- Carries a user's loose hoses along the outside of a robot's link arm, tied at three places within about half a metre of its fixing.
- Fixing: a flat boss with two M8 threads, 36 mm apart across the arm. The boss ends 14 mm from the screw line on the side where the strip runs.
- The arm's painted back rises to 8 mm above the boss face, 216 mm along from the screws. Nothing may rub there.
- People and fixtures knock against it. The free end may be pushed 90 mm toward the arm and must come back by itself.
- Factory air, washed down. 1,500 a year.

A stiff bracket would have to survive the knocks; a leaf that yields and returns is simpler. The strip is 4 mm thick and 50 mm wide, with a free leg of 565 mm.

Pushing its end in by 90 mm bends it to 3 × 206,000 × 4 × 90 / (2 × 565²) = about 350 MPa near the root. Mild steel would stay bent at that, so it is spring steel, hardened and tempered. The push takes only about 80 N, which two M8 screws hold.

The leg leans away from the arm by 9°. At the arm's highest place it stands about 31 mm above the boss face, which leaves 23 mm of air. With the end pushed in by 90 mm the leaf comes about 15 mm nearer there, and 8 mm remain.

The blank is laser cut and bent while soft, round an 18 mm inner radius, then hardened and painted. Three pairs of 6 mm holes, 32 mm apart, take the hose ties.

The model, in CadQuery:

```python
"""Hose strip. Its foot lies on the boss face, z = 0. The bend begins at x = 0, 20 mm from the screw line; the leg runs toward +x and rises away from the arm."""

import math
import cadquery as cq

CLEAR = {3: 3.4, 4: 4.5, 5: 5.5, 6: 6.6, 8: 9, 10: 11, 12: 13.5, 16: 17.5, 20: 22}

BOSS_PITCH = 36
t, width, foot, leg, angle = 4, 50, 32, 565, 9
foot_holes = [(-20, s * BOSS_PITCH / 2) for s in (-1, 1)]
leg_holes = [(s, y) for s in (128, 316, 480) for y in (-16, 16)]
bend_radius = 18

c, s = math.cos(math.radians(angle)), math.sin(math.radians(angle))


def on_bend(r, degrees):
    """The point (x, z) on the bend at a radius and an angle from the foot."""
    turn = math.radians(degrees)
    return r * math.sin(turn), t + bend_radius - r * math.cos(turn)


inner, outer = on_bend(bend_radius, angle), on_bend(bend_radius + t, angle)

# The inner face of the leg, x along it from the end of the bend.
leg_plane = cq.Plane(origin=(inner[0], 0, inner[1]), xDir=(c, 0, s), normal=(-s, 0, c))

part = (
    cq.Workplane("XZ")
    .moveTo(-foot, 0)
    .lineTo(0, 0)
    .threePointArc(on_bend(bend_radius + t, angle / 2), outer)
    .lineTo(outer[0] + leg * c, outer[1] + leg * s)
    .lineTo(inner[0] + leg * c, inner[1] + leg * s)
    .lineTo(*inner)
    .threePointArc(on_bend(bend_radius, angle / 2), (0, t))
    .lineTo(-foot, t)
    .close()
    .extrude(width / 2, both=True)
)
part = part.edges("|Z").fillet(4)
part = part.edges(cq.selectors.ParallelDirSelector(leg_plane.zDir)).fillet(4)

part = part.cut(cq.Workplane("XY").pushPoints(foot_holes).circle(CLEAR[8] / 2).extrude(t))
part = part.cut(cq.Workplane(leg_plane).pushPoints(leg_holes).circle(6 / 2).extrude(-t))

result = part
```
